A plain crossbar lies across the top of a small pool robot, near the end where its cable is tied, and schools may take it off. From the robot's centre line, it rests on two fittings at ±140 mm, each 27 mm wide, and should reach across both. Two frame pipes pass under it at ±27 mm, with their tops 3.5 to 4 mm below its underside; it is held to these.

It carries no rated load. It must not trap air, because 20 mL is enough to upset the robot's trim, and its weight in water should stay below 10 g. One per robot makes 100 a year.

With no load to carry, the trim in water decides. PVC conduit, 16 x 1.2 mm, is cheap stock and only needs sawing. A 310 mm length has about 17 cm³ of plastic, so it weighs about 24 g in air and 7 g in water.

Both ends stay open and there are no caps or cross holes, so it fills as the robot goes in. Sealed, its bore would hold 45 mL of air, more than twice what the trim can bear.

The outer sides of the fittings are 307 mm apart, so 310 mm reaches 1.5 mm past each. The bar is round and plain, and a cable tie round it and each frame pipe will hold it. Cutting the ties takes it off.

The part in FreeCAD (millimetres):

```python
"""White pipe."""

import FreeCAD as App
import Part
from FreeCAD import Vector

WHITE_D = 16
WHITE_WALL = 1.2
WHITE_L = 310
length = WHITE_L
d = WHITE_D
wall = WHITE_WALL

start = Vector(-length / 2, 0, 0)
axis = Vector(1, 0, 0)
outer = Part.makeCylinder(d / 2, length, start, axis)
bore = Part.makeCylinder(d / 2 - wall, length, start, axis)

result = outer.cut(bore)
Part.show(result)
```
